Behind a welding positioner's base, a pair of these carries the oil tank and reaches back to the floor anchors. Each starts at the rear face of an 80 mm square cross tube whose underside is 8 mm above the floor. Measured back from that face, the tank's floor ends at 410 mm and lies 88 mm above the concrete; one M6 tank screw comes down at 390 mm, and an 8 mm thick anchor plate under the free end has its anchor at 460 mm. The full tank with its pump weighs about 110 kg. When the machine's load tries to tip it forwards, one anchor may have to hold down 4 kN. Make 80 a year.

An 80 mm section fills the height exactly: 8 mm of anchor plate plus 80 mm puts the top at 88 mm, where the tank rests. So the piece is 80 by 80 by 6 mm square tube in S355, the size of the tube it is welded to, and sawing is the only forming step.

The anchor bends it hardest, with 4 kN × 460 mm = 1.8 kN m at the weld. The tube's section modulus is about 39,000 mm³, which gives 47 N/mm²; the tank adds little.

At 420 mm long it runs 10 mm past the tank's floor and gives the anchor plate 65 mm or so to be welded to. The M6 thread goes straight into the 6 mm top wall at 390 mm, and is cut after welding so that it lands where the tank needs it.

The model, in FreeCAD:

```python
"""Tank bearer. z runs rearwards from the cross tube's rear face, and +x is up."""

import FreeCAD as App
import Part
from FreeCAD import Vector

TUBE, TUBE_T, TUBE_R = 80, 6, 10
OUTRIGGER_Y = 1250
TANK_BEARER_L = 420
TANK = (400, 450)
TANK_SCREWS = ((-222, -185), (-222, 245), (155, 245))
TANK_Y = OUTRIGGER_Y + TANK[1] / 2


def rounded_bar(w, h, radius, length):
    """A solid bar along z with rounded long edges."""
    bar = Part.makeBox(w, h, length, Vector(-w / 2, -h / 2, 0))
    return bar.makeFillet(radius, [e for e in bar.Edges if e.BoundBox.ZLength > length / 2])


def box_tube(w, h, wall, radius, length):
    """A hollow section."""
    outer = rounded_bar(w, h, radius, length)
    inner = rounded_bar(w - 2 * wall, h - 2 * wall, radius - wall, length)
    return outer.cut(inner)


TANK_BEARER_TAP = TANK_Y + TANK_SCREWS[1][1] - OUTRIGGER_Y - TUBE


def tap_top(z):
    """An M6 thread in the +x wall of a base tube."""
    return Part.makeCylinder(3, 4 * TUBE_T, Vector(TUBE / 2 - 2 * TUBE_T, 0, z), Vector(1, 0, 0))


tube = box_tube(TUBE, TUBE, TUBE_T, TUBE_R, TANK_BEARER_L)
tube = tube.cut(tap_top(TANK_BEARER_TAP))

result = tube
Part.show(result)
```
